This is the middle wheel of a small spur train that winds a treat thrower. It takes the motor's drive at one end and hands it on at the other, turning freely on a fixed 3 mm steel pin.

Heights run from the case's middle plane. Fixed faces at 15.0 and 22.9 mm limit it endways. The motor's pinion has 18 teeth of module 0.5, 18 mm away, and covers 15.0 to 18.6 mm. The driven gear has 45 teeth of module 0.6, 18.9 mm away, and covers 18.7 to 22.7 mm. Both are acetal with 20° teeth. The ratios must be 3:1 and 2.5:1.

The motor gives 0.015 N m steadily and 0.033 N m at the driver's limit. The train is greased and closed in. Life is 20,000 turns of the last gear; 200,000 pieces a year.

The centre distances and ratios fix the teeth: 54 of module 0.5 to meet the motor, and 18 of module 0.6 to drive the last gear. What remains is the body and the material.

Both partners are acetal, so I choose PA6, since unlike plastics wear each other less. At the driver's limit the small teeth carry 0.033 × 3/0.0054 = 18 N. Over 4 mm of face that is 18/(4 × 0.6 × 0.3) = 25 MPa at the root, which nylon takes for short jams.

One injection moulding joins both rings, each formed in its own half of the mould. The wheel is 3 mm wide, dished to a 1.8 mm web so that it cools evenly and stays round. The pinion runs on to 22.7 mm. The whole is 7.5 mm long, with 0.2 mm free at each end. The bore is 3.2 mm at both ends and narrows to 3.15 mm at height 18.2 mm, where its two core pins meet, which leaves 0.15 mm of play on the pin.

The part in build123d (millimetres):

```python
"""Reduction gear."""

import math
from build123d import *

DRAFT = 1
LEAD_IN = 0.4
LAND = 3
PIN = 3
RUN = 0.2
FIRST_STAGE = (0.5, 18, 54)
SECOND_STAGE = (0.6, 18, 45)
FIRST_Z = (15.2, 18.2)
SECOND_Z = (18.7, 22.7)


def polar(radius, angle, about=(0, 0)):
    return about[0] + radius * math.cos(math.radians(angle)), about[1] + radius * math.sin(math.radians(angle))


def slope(angle):
    return math.tan(math.radians(angle))


def outline(points):
    """A polygon; a third number rounds that corner."""
    clockwise = sum(a[0] * b[1] - a[1] * b[0] for a, b in zip(points, [*points[1:], points[0]])) < 0
    with BuildSketch(mode=Mode.PRIVATE) as sketch:
        Polygon(*[p[:2] for p in (points[::-1] if clockwise else points)], align=None)
        for x, y, radius in (p for p in points if len(p) == 3):
            fillet(sketch.vertices().sort_by_distance((x, y, 0))[0], radius)
    return sketch.face()


def prism(face, z0, z1, draft=DRAFT, mode=Mode.ADD, on=Plane.XY):
    """The face at z0, drawn to z1 and narrowing by the draft."""
    foot = Plane((0, 0, z0), z_dir=(0, 0, z1 - z0))
    solid = Solid.extrude(Pos(0, 0, z0) * face, (0, 0, z1 - z0))
    if draft:
        solid = solid.draft([side for side in solid.faces() if abs(side.normal_at().Z) < 0.5], foot, draft)
    add(on * solid, mode=mode)


def posts(places, d, z0, z1, draft=DRAFT, mode=Mode.ADD, on=Plane.XY):
    """Round posts, d across at z0 and narrowing toward z1."""
    h, axes = abs(z1 - z0), [Plane((*place, z0), z_dir=(0, 0, z1 - z0)) for place in places]
    add([on * (Solid.make_cone(d / 2, d / 2 - h * slope(draft), h, a) if draft else Solid.make_cylinder(d / 2, h, a)) for a in axes], mode=mode)


def holes(places, d, z0, z1, lead_in=LEAD_IN, on=Plane.XY):
    """Cored holes from z0 to z1, with a lead-in at z0; deep ones taper beyond their land."""
    knee = z0 + math.copysign(LAND, z1 - z0) if abs(z1 - z0) > LAND + 0.5 else z1
    posts(places, d, z0, knee, 0, Mode.SUBTRACT, on)
    if knee != z1:
        posts(places, d, knee, z1, DRAFT, Mode.SUBTRACT, on)
    if lead_in:
        posts(places, d + 2 * lead_in, z0, z0 + math.copysign(lead_in + 0.1, z1 - z0), 45, Mode.SUBTRACT, on)


def turned(points, arc=360, mode=Mode.ADD, on=Plane.XY):
    """A section of (radius, height) points, revolved."""
    add(on * Solid.revolve(Plane.XZ * outline(points), arc, Axis.Z), mode=mode)


def teeth(module, count, backlash=0.12):
    """An involute spur gear's outline, 20 degrees, with a tooth on +X."""
    pitch = module * count / 2
    base, root, tip = pitch * math.cos(math.radians(20)), pitch - 1.25 * module, pitch + module
    involute = lambda r: math.sqrt((r / base) ** 2 - 1) - math.acos(base / r)
    half = lambda r: math.degrees((math.pi / 2 - backlash) * module / (2 * pitch) + involute(pitch) - involute(max(r, base)))
    edges = []
    for k in range(count):
        middle = 360 * k / count
        rise, fall = ([polar(r, middle + side * half(r)) for r in (root, pitch, tip)] for side in (-1, 1))
        following = polar(root, middle + 360 / count - half(root))
        edges += [Edge.make_three_point_arc(*rise), Edge.make_line(rise[2], fall[2]), Edge.make_three_point_arc(*fall[::-1]), Edge.make_line(fall[0], following)]
    return Face(Wire(edges))


def dished_gear(module, count, z0, z1, hub):
    """A wheel with a rim, a hub and a thinner web, cored from above."""
    rim = module * (count / 2 - 1.25) - 1.7
    prism(teeth(module, count), z0, z1, 0)
    turned([(hub, z1), (hub + 0.1, z0 + 1.8), (rim - 0.1, z0 + 1.8), (rim, z1)], mode=Mode.SUBTRACT)


with BuildPart() as gear:
    dished_gear(FIRST_STAGE[0], FIRST_STAGE[2], *FIRST_Z, 5.8)
    prism(teeth(*SECOND_STAGE[:2]), FIRST_Z[0] + 1.8, SECOND_Z[1], 0)
    holes([(0, 0)], PIN + RUN, FIRST_Z[0], FIRST_Z[1], 0.3)
    holes([(0, 0)], PIN + RUN, SECOND_Z[1], FIRST_Z[1], 0)

result = gear.part
```
